- Fixed gear of a planetary knee drive; it also closes the motor's cup and carries the output bearing.
- Datum: the cup's rim face, 84 mm across; depths run toward the gears.
- Cup bore: 70.05 mm. Windings, 66 mm across, begin 0.8 mm inside it.
- At radius 38.5 mm the cup has six M2.5 threads (37.5°, 127.5°, 172.5°, 195°, 262.5°, 352.5°), a 3 mm dowel (206°) and a 4 mm stop pin (184°). Screw heads of 4.5 mm pass at 82.5°, 217.5° and 307.5°.
- The output turns from depth 2.3 mm outside the bearing, and from 11.4 inside.
- Bearing: bore 50.8 mm, depth 3.25 to 9.6, bonded, with a retaining ring.
- Three planets: 49 teeth, module 0.4, shift −0.3, 12.6 mm off the axis, depth 2.85 to 10.85.
- Load: 333 N a planet. Greased teeth, damp rim. 20 a year.

Planets of 49 teeth on a 12.6 mm radius need 112 internal teeth. I put teeth, bearing seat and flange in one piece, so they share one axis. It is turned from 42CrMo4, strong enough for a thin toothed wall, and the teeth are cut by wire erosion, since 20 a year would never pay for a broach. A relief 46.5 mm wide, beyond the 45.6 mm tooth roots, keeps the cut length to 8.7 mm, little more than the planets' width. Black zinc protects all but teeth and seat.

The seat is 50.78 mm, which leaves room for the bond. A 53.6 mm shoulder and a groove for the retaining ring hold the bearing. Under the groove 2 mm of steel remain over the tooth roots.

The flange is 1.8 mm thick, 0.5 mm clear of the output. It just holds M2.5 countersunk heads, 1.45 deep. Inside it thins to 1.2 mm, away from the windings. A 70.02 mm spigot, 1.5 long, centres it in the cup. The dowel's hole is close; the stop pin's has 0.2 mm of room, so the two do not fight.

The part in build123d (millimetres):

```python
"""Ring gear. Its flange shuts the motor cup; this joint is made up with flange sealant. The cup's rim face lies at z = 14.4, and depths run from it toward -z."""

import math
from build123d import *

CLEAR = {2: 2.2, 2.5: 2.7, 3: 3.4, 4: 4.5, 5: 5.5}
SUNK = 2.24  # countersunk head, in diameters
LEAD_IN = 0.3
DOWEL_SLIP = 0.03
PUCK_D = 84
PUCK_T = 48
OUTPUT_END = 12.1
FLANGE_Z = 12.6
CUP_START = 14.4
BOLT_R = 38.5
BOLT_HEAD_D = 4.8
LAND = 195  # the angle from which the holes round the rim are counted
FLANGE_BOLTS = [LAND + a for a in (-157.5, -67.5, -22.5, 0, 67.5, 157.5)]
COVER_BOLTS = [LAND + a for a in (-112.5, 22.5, 112.5)]
DOWEL_D = 3
DOWEL_ANGLE = LAND + 11
END_PIN_ANGLE = LAND - 11
END_PIN_ROOM = 4.2
COVER_PEGS = [LAND - 67.5, LAND + 67.5]
STATOR_D = 70
SHOULDER_D = 68
MODULE, SUN, PLANET, SHIFT, BACKLASH = 0.4, 14, 49, 0.3, 0.04
RING = SUN + 2 * PLANET
RING_TIP = 43.9
MAIN_BORE = 50.8
MAIN_W = 6.35
MAIN_Z = 4.8
MAIN_SHAFT = MAIN_BORE - 0.02
INNER_LIP = 53.6
RING_Z = 3.4
SNAP_GROOVE_D = 49.6
SNAP_GROOVE_W = 0.7
RING_RELIEF_D = 46.5
RING_WEB = 1.2
SPIGOT_L = 1.5


def polar(r, angle, *z):
    return (r * math.cos(math.radians(angle)), r * math.sin(math.radians(angle)), *z)


def shaped(points):
    """A polygon; a third number rounds that corner, or chamfers it if negative."""
    with BuildSketch() as sketch:
        Polygon(*(p[:2] for p in points), align=None)
        for u, v, size in (p for p in points if len(p) > 2):
            corner = sketch.vertices().sort_by_distance((u, v, 0))[0]
            fillet(corner, size) if size > 0 else chamfer(corner, -size)
    return sketch.sketch


def turned(points):
    """Half section of a turned piece, from (diameter, z) corners."""
    return Plane.XZ * shaped([(p[0] / 2, *p[1:]) for p in points])


def from_below(z, spots):
    return [Pos(x, y, z) * Rot(180, 0, 0) for x, y in spots]


def flanks(teeth, shift, backlash, root, tip, steps=2):
    """For each tooth of a 20 degree involute gear, the points up one flank and down the other; a tooth lies on +x."""
    pressure = math.radians(20)
    base, involute = MODULE * teeth * math.cos(pressure), lambda a: math.tan(a) - a
    half = (math.pi / 2 + 2 * shift * math.tan(pressure) - backlash / MODULE) / teeth + involute(pressure)
    low = max(root, base)
    rise = [(d / 2, math.degrees(half - involute(math.acos(base / d)))) for d in (low + (tip - low) * k / steps for k in range(steps + 1))]
    rise = [(root / 2, rise[0][1])] * (root < base) + rise
    return [([polar(r, 360 * k / teeth - a) for r, a in rise], [polar(r, 360 * k / teeth + a) for r, a in rise[::-1]]) for k in range(teeth)]


def ring_teeth():
    """Corners of the ring gear's opening; a tooth space lies on +x."""
    return [p for up, down in flanks(RING, -SHIFT, -BACKLASH, RING_TIP, MODULE * (RING + 2.5 - 2 * SHIFT), 1) for p in up + down]


FLANGE_SPOTS, COVER_SPOTS, DOWEL_SPOTS, END_PIN_SPOTS, COVER_PEG_SPOTS = ([polar(BOLT_R, a) for a in angles] for angles in (FLANGE_BOLTS, COVER_BOLTS, [DOWEL_ANGLE], [END_PIN_ANGLE], COVER_PEGS))
RING_GEAR = [(RING_TIP - 0.3, RING_Z), (MAIN_SHAFT, RING_Z, -LEAD_IN), (MAIN_SHAFT, MAIN_Z - SNAP_GROOVE_W), (SNAP_GROOVE_D, MAIN_Z - SNAP_GROOVE_W), (SNAP_GROOVE_D, MAIN_Z), (MAIN_SHAFT, MAIN_Z),
             (MAIN_SHAFT, MAIN_Z + MAIN_W), (INNER_LIP, MAIN_Z + MAIN_W), (INNER_LIP, FLANGE_Z, 0.4), (PUCK_D, FLANGE_Z, -0.2), (PUCK_D, CUP_START, -0.2), (STATOR_D + 0.02, CUP_START),
             (STATOR_D + 0.02, CUP_START + SPIGOT_L, -LEAD_IN), (SHOULDER_D, CUP_START + SPIGOT_L), (SHOULDER_D, FLANGE_Z + RING_WEB, 0.4), (RING_RELIEF_D, FLANGE_Z + RING_WEB, -LEAD_IN), (RING_RELIEF_D, OUTPUT_END, 0.4),
             (RING_TIP - 0.3, OUTPUT_END)]

with BuildPart() as ring:
    revolve(turned(RING_GEAR), Axis.Z)
    with BuildSketch():
        Polygon(*ring_teeth(), align=None)
        for spots, d in ((COVER_SPOTS, BOLT_HEAD_D), (DOWEL_SPOTS, DOWEL_D + DOWEL_SLIP), (END_PIN_SPOTS, END_PIN_ROOM)):
            with Locations(*spots):
                Circle(d / 2)
    extrude(amount=PUCK_T, mode=Mode.SUBTRACT)
    with Locations(*from_below(FLANGE_Z, FLANGE_SPOTS)):
        CounterSinkHole(CLEAR[2.5] / 2, SUNK * 2.5 / 2, CUP_START - FLANGE_Z, 90)

result = ring.part
```
